One of four push buttons on a pocket clicker toy; the thumb should know this one by a coarse, hard-edged feel.

Datum: the top of the switch's slider at rest, on the button's axis, z up. An acetal cross rises 3.6 mm from it, 4.0 mm in span, with arms 1.2 and 1.0 mm wide. The slider sinks 4 mm through a 7.1 x 5.9 mm window. The switch's fixed top is 10.6 mm square at z = 0 and 14 mm at z = -5.6.

The button runs in a 19 mm square well, corners R5.2, rim at z = 2.6. A shelf at z = -4.2 surrounds a 16.2 mm square hole.

It takes 50 N from a thumb, off centre too, and a 67 N pull. It lives in pockets, up to 40 °C. We need 400 a year.

The feel comes from four round studs, 5.3 mm across and 1.8 mm high, at 7.8 mm pitch. Each has a 2.4 mm bore, which gives the thumb a second edge. The bores end level with the cap's top, so the 1.2 mm roof stays whole. At full travel that top is 1 mm below the rim, but the studs still stand 0.8 mm above it.

I print it in PLA, face up. The 18.2 mm skirt and the central boss both start on the bed, and the roof bridges between them. The hollow tapers at 22° and clears the switch's top by 0.4 mm at full travel.

The boss is 5.5 mm square to enter the 5.9 mm window, which leaves 0.7 mm at the tips of its cross socket. The socket alone won't hold 67 N, so the stem is primed and glued: about 35 mm² in the gaps at the thin arm and the tips, at 1.9 MPa, to be pull-tested.

CAD program (FreeCAD, mm):

```python
"""Stud cap."""

import math

import FreeCAD as App
import Part
from FreeCAD import Vector

WELL = 19
WELL_R = 5.2
WALL = 1.2
CAP = 18.2
CAP_R = WELL_R - (WELL - CAP) / 2
CAP_TAPER = 17
CAP_ROUND = 0.3
CAP_H = 5.6
SKIRT_H = 2.4
HOLLOW_H = 4.4
HOLLOW_TAPER = 22  # follows the switch's top, and keeps the roof's bridge short
BOSS = 5.5  # square, for more wall at the tips of the cross; it enters the switch's window either way round
BOSS_R = 1
SOCKET_SPAN = 4.1  # MX keycap socket
SOCKET_ARM = 1.17  # MX keycap socket
SOCKET_LEAD = 0.2
STUD_D = 5.3
STUD_H = 1.8
STUD_BORE = 2.4
STUD_PITCH = 7.8

Z_AXIS = Vector(0, 0, 1)


def centred_box(length, width, height):
    return Part.makeBox(length, width, height, Vector(-length / 2, -width / 2, 0))


def rounded_square(size, radius, height):
    block = centred_box(size, size, height)
    uprights = [e for e in block.Edges if abs(e.CenterOfMass.z - height / 2) < 1e-3]
    return block.makeFillet(radius, uprights)


def tapered_square(size, radius, height, taper):
    """Rounded square that narrows upwards: two crossed slabs with a quarter cone in each corner."""
    half = size / 2
    centre = half - radius
    inset = height * math.tan(math.radians(taper))
    profile = Part.makePolygon([
        Vector(-centre, -half, 0),
        Vector(-centre, half, 0),
        Vector(-centre, half - inset, height),
        Vector(-centre, -half + inset, height),
        Vector(-centre, -half, 0),
    ])
    slab = Part.Face(profile).extrude(Vector(2 * centre, 0, 0))
    corner = Part.makeCone(radius, radius - inset, height, Vector(centre, centre, 0), Z_AXIS, 90)
    others = [slab.rotated(Vector(0, 0, 0), Z_AXIS, 90)]
    others += [corner.rotated(Vector(0, 0, 0), Z_AXIS, angle) for angle in (0, 90, 180, 270)]
    return slab.multiFuse(others).removeSplitter()


def edges_at(shape, z):
    return [e for e in shape.Edges if abs(e.CenterOfMass.z - z) < 1e-3]


def cap_blank(taper):
    """What all caps share: a straight skirt, tapered sides, a hollow that clears the switch, and the cross socket."""
    skirt = rounded_square(CAP, CAP_R, SKIRT_H)
    top = tapered_square(CAP, CAP_R, CAP_H - SKIRT_H, taper)
    top.translate(Vector(0, 0, SKIRT_H))
    hollow = tapered_square(CAP - 2 * WALL, CAP_R - WALL, HOLLOW_H, HOLLOW_TAPER)
    # the socket grips the stem's thick arm from end to end; the gaps at the thin arm and the tips take the glue
    boss = (
        rounded_square(BOSS, BOSS_R, HOLLOW_H)
        .cut(centred_box(SOCKET_SPAN, SOCKET_ARM, HOLLOW_H))
        .cut(centred_box(SOCKET_ARM, SOCKET_SPAN, HOLLOW_H))
    )
    blank = skirt.fuse(top).removeSplitter().cut(hollow).fuse(boss).removeSplitter()
    reach = (SOCKET_SPAN + 0.1) / 2
    socket_edges = [
        e for e in edges_at(blank, 0)
        if abs(e.CenterOfMass.x) < reach and abs(e.CenterOfMass.y) < reach
    ]
    return blank.makeChamfer(SOCKET_LEAD, socket_edges)


studs = []
bores = []
for x in (-STUD_PITCH / 2, STUD_PITCH / 2):
    for y in (-STUD_PITCH / 2, STUD_PITCH / 2):
        studs.append(Part.makeCylinder(STUD_D / 2, STUD_H, Vector(x, y, CAP_H)))
        # round-bottomed bores
        bore_centre = Vector(x, y, CAP_H + STUD_BORE / 2)
        bore = Part.makeCylinder(STUD_BORE / 2, STUD_H, bore_centre)
        bore_end = Part.makeSphere(STUD_BORE / 2, bore_centre, Z_AXIS, -90, 0, 360)
        bores.append(bore.fuse(bore_end))

cap = cap_blank(CAP_TAPER)
cap = cap.makeFillet(CAP_ROUND, edges_at(cap, CAP_H))
cap = cap.multiFuse(studs).removeSplitter()
for bore in bores:
    cap = cap.cut(bore)
result = cap.makeFillet(CAP_ROUND, edges_at(cap, CAP_H + STUD_H))
Part.show(result)
```
